A 12 mm steel rod is pushed into soil with up to 1,050 N, and this guide at the foot of the mast must hold it square, because 1,055 mm of it stand free above. The guide hangs under a 14 mm plate with a 24 mm hole and four M4 threads on a 38 circle; counting down from that plate's underside, the rod's spanner flats rise as high as 75 mm and must never enter the seal, and a fabric boot with a 26 mm neck grips the guide between 16 and 31 mm. It works wet and gritty, takes two plain bushes of 18 × 25 mm and a rod scraper of 18 × 4 mm whose lip stands out 2 mm, and ten are needed a year.

With its lower end merely pinned, the rod would buckle at 1,740 N. Held square, it bears about twice that, so the two bushes sit as far apart as the tube's length allows. The tube is 70 long below the plate. With the scraper's lip that makes 72, 3 short of the rod's flats, and the bushes' middles are 46 apart.

It is turned from 6061. The outside is 26 for the boot's neck, with 4 mm of wall round the bushes, or 3 where the upper one reaches into the pilot. A 23.94 mm pilot, 5 high, centres it in the plate, and a 48 mm flange, 6 thick, takes the four screws.

The scraper won't stop all the water, so the 14 mm bore between the bushes has two 4 mm drain holes just above the lower one. They lie 38.5 below the plate, under the boot's neck, and so drain to the soil side.

The part in CadQuery (millimetres):

```python
"""Guide tube. z = 0 is its lower end, which takes the scraper. A bush in each end holds the rod square, so that it buckles only at 3400 N. The room between them drains under the boot."""

import cadquery as cq

CLEAR = {3: 3.4, 4: 4.5, 5: 5.5, 6: 6.6, 8: 9, 10: 11, 12: 13}
LEAD_IN = 0.5
GUIDE_L = 70
GUIDE_D = 26
GUIDE_BORE = 14
GUIDE_FLANGE = 48
GUIDE_PCD = 38
GUIDE_PILOT = (24, 5)
BUSH = (18, 25)
SCRAPER_H = 4
GUIDE_DRAIN = 4


def turned(*profile):
    """Revolves an outline of (radius, z) about z."""
    return cq.Workplane("XZ").polyline(profile).close().revolve(360, (0, 0), (0, 1))


r, flange, bush, bore = GUIDE_D / 2, GUIDE_FLANGE / 2, BUSH[0] / 2, GUIDE_BORE / 2
pilot, top = GUIDE_PILOT[0] / 2 - 0.03, GUIDE_L + GUIDE_PILOT[1]
part = turned(
    (bush + LEAD_IN, 0), (r - 1, 0), (r, 1), (r, GUIDE_L - 6), (flange, GUIDE_L - 6), (flange, GUIDE_L), (pilot, GUIDE_L), (pilot, top - LEAD_IN), (pilot - LEAD_IN, top),
    (bush + LEAD_IN, top), (bush, top - LEAD_IN), (bush, top - BUSH[1]), (bore, top - BUSH[1]), (bore, BUSH[1] + SCRAPER_H), (bush, BUSH[1] + SCRAPER_H), (bush, LEAD_IN),
)
screws = cq.Workplane("XY", origin=(0, 0, GUIDE_L)).polarArray(GUIDE_PCD / 2, 45, 360, 4).circle(CLEAR[4] / 2).extrude(-6)
drain = cq.Workplane("YZ", origin=(0, 0, SCRAPER_H + BUSH[1] + GUIDE_DRAIN / 2 + 0.5)).circle(GUIDE_DRAIN / 2).extrude(r + 1, both=True)

result = part.cut(screws).cut(drain)
```
